The left wall of a robot's box-shaped chest, 100 a year. It carries the arm. Datum: waist axis; x forward, z up, mm.

- It fills the space between front and rear plates 140.5 apart, from z 66 to 458. Those plates screw into its edges with M3 at z 110, 215, 320 and 425.
- Base ledge: M5 at x ±56, z 73. Top deck: M3 at x ±56, z 454.8.
- Arm root: four M4 screws at ±39, ±33 round x -4.5, z 408.5. An 80 diameter drive, tilted 25° upward, enters there; the bottom of its rear end stops level with the wall's outer face. Peak torque 75 N m.
- Fan, 60 square, inside at z 255, on two M4 screws. A rain cowl outside takes two M3. All four lie on the corners of a 50 square.
- Arm cable: grommet for a 13 hole and 6.4 panel, at x -15, z 338.
- Outdoor use; low mass.

The outline and the openings are a flat pattern, so the wall is a laser-cut sheet of 6061, with no tooling. The screw holes through it are drilled when the pockets are milled: the deck's 3.4 mm holes leave only 1.5 mm to the top edge, too little to laser cleanly in this thickness. The grommet asks for a 6.4 mm panel and 6.35 mm sheet fits it. That thickness also leaves about 1.7 mm beside an M3 thread tapped into the edge, so no corner angles are needed.

The tilted drive meets the plate in an oval, 80 / cos 25° = 88 mm high. The opening is 91 mm high and 82 mm wide, inside the four arm screws. Through the sheet the oval drops 6.35 x tan 25° = 3 mm, which would take a longer drive 1.6 mm into the opening's lower edge; this one ends at the outer face there, and clears.

Three slots of 44 x 7 mm let the fan breathe, and the fan's and cowl's screws thread straight into the plate.

Full thickness is needed only at edges, screws and the arm root. Four pockets, 4 mm deep, are milled into the inner face and save about 0.2 kg. They leave a 2.35 mm skin and a smooth outside. The pockets stop 12 mm from the edges, clear of the tapped holes.

The part in build123d (millimetres):

```python
"""Left side plate. Drawn flat: x forward, y up."""

import math
from build123d import *

X, Y, Z = Vector(1, 0, 0), Vector(0, 1, 0), Vector(0, 0, 1)
LEFT = 1
SHOULDER, SHOULDER_RISE = (-4.5, 155, 430), 25
PITCH = {2: 0.4, 3: 0.5, 4: 0.7, 5: 0.8, 6: 1.0}
CLEARANCE = {2: 2.4, 3: 3.4, 4: 4.5, 5: 5.5, 6: 6.6}
TORSO_HALF, TORSO_FRONT, TORSO_BOTTOM, TORSO_TOP = 109, 75, 66, 458
SIDE_PLATE = 6.35
FACE_PLATE = 4.76
INNER_X = TORSO_FRONT - FACE_PLATE
INNER_Y = TORSO_HALF - SIDE_PLATE
LEDGE_SCREW_Z = 73
FRAME_SCREW_Z = (110, 215, 320, 425)
SIDE_SCREW_X = (-56, 56)
SIDE_POCKETS, POCKET_DEPTH = [(0, 122, 116, 72), (18, 192, 80, 56), (28, 324, 60, 76), (-47, 238, 22, 104)], 4  # x, z and the sides, on the inner face
FAN_Z = 255
FAN_HOLES = 50
GROMMET, GROMMET_AT = (9, 13, 15.6), (-15, 338)  # bore, hole, rim
SERVICE_AT = (-40, 172)
SERVICE_HOLES = 19
SERVICE_ENTRY = (-28, 305)
SWITCH_AT = (31, 270)
DOWN = (Align.CENTER, Align.CENTER, Align.MAX)
CUT = Mode.SUBTRACT


def at(origin, z=Z, x=None):
    """A place with its Z, and if given its X, along these directions."""
    return Plane(origin=origin, x_dir=x, z_dir=z).location


def corners(u, v):
    return [(a * u / 2, b * v / 2) for a in (-1, 1) for b in (-1, 1)]


def slab(u, v, r=0, plane=Plane.XY, centre=(0, 0)):
    with BuildSketch(plane) as sketch:
        with Locations(centre):
            RectangleRounded(u, v, r) if r else Rectangle(u, v)
    return sketch.sketch


def drill(places, d, depth):
    """Holes from each place down its Z."""
    with Locations(*places):
        Cylinder(d / 2, depth, align=DOWN, mode=CUT)


def tap(places, d, depth):
    """Blind threads, with the tap drill three pitches deeper."""
    drill(places, d, depth)
    drill(places, d - PITCH[d], depth + 3 * PITCH[d])


DECK_MID = TORSO_TOP - SIDE_PLATE / 2


def side_screws(z, side):
    return [at((x, side * INNER_Y, z), Y * side) for x in SIDE_SCREW_X]


ROOT_Z = SHOULDER[2] - (SHOULDER[1] - TORSO_HALF) * math.tan(math.radians(SHOULDER_RISE))


def root_screws(side):
    """Where a shoulder mount is screwed to the side plate from within."""
    return [at((SHOULDER[0] + x, side * TORSO_HALF, ROOT_Z + z), -Y * side) for x, z in corners(78, 66)]


side = LEFT

flat = lambda places: [Pos(p.position.X, p.position.Z, SIDE_PLATE) for p in places]
spot = lambda x, z: Pos(x, z, SIDE_PLATE)
with BuildPart() as plate:
    with BuildSketch():
        add(slab(2 * INNER_X, TORSO_TOP - TORSO_BOTTOM, centre=(0, (TORSO_TOP + TORSO_BOTTOM) / 2)))
        with Locations((SHOULDER[0], ROOT_Z)):
            SlotOverall(91, 82, rotation=90, mode=CUT)
        with Locations((0, FAN_Z)), GridLocations(13, 0, 3, 1):
            SlotOverall(44, 7, rotation=90, mode=CUT)
    extrude(amount=SIDE_PLATE)
    for x, z, *sides in SIDE_POCKETS:
        extrude(slab(*sides, 8.5, Plane.XY.offset((SIDE_PLATE - POCKET_DEPTH) * (side == LEFT)), (x, z)), POCKET_DEPTH, mode=CUT)
    for places, d in ((side_screws(LEDGE_SCREW_Z, side), 5), (side_screws(DECK_MID, side), 3), (root_screws(side), 4)):
        drill(flat(places), CLEARANCE[d], SIDE_PLATE)
    drill([spot(*GROMMET_AT)], GROMMET[1], SIDE_PLATE)
    for way in (1, -1):
        tap([at((way * INNER_X, z, SIDE_PLATE / 2), X * way) for z in FRAME_SCREW_Z], 3, 7)
    if side == LEFT:
        drill([spot(x, FAN_Z + z) for x, z in corners(FAN_HOLES, FAN_HOLES)[::3]], 4, SIDE_PLATE)
        drill([spot(x, FAN_Z + z) for x, z in corners(FAN_HOLES, FAN_HOLES)[1:3]], 3, SIDE_PLATE)
    else:
        drill([spot(SERVICE_AT[0] + way * SERVICE_HOLES / 2, SERVICE_AT[1]) for way in (1, -1)], 3, SIDE_PLATE)
        drill([spot(*SWITCH_AT), spot(*SERVICE_ENTRY)], GROMMET[1], SIDE_PLATE)

result = plate.part
```
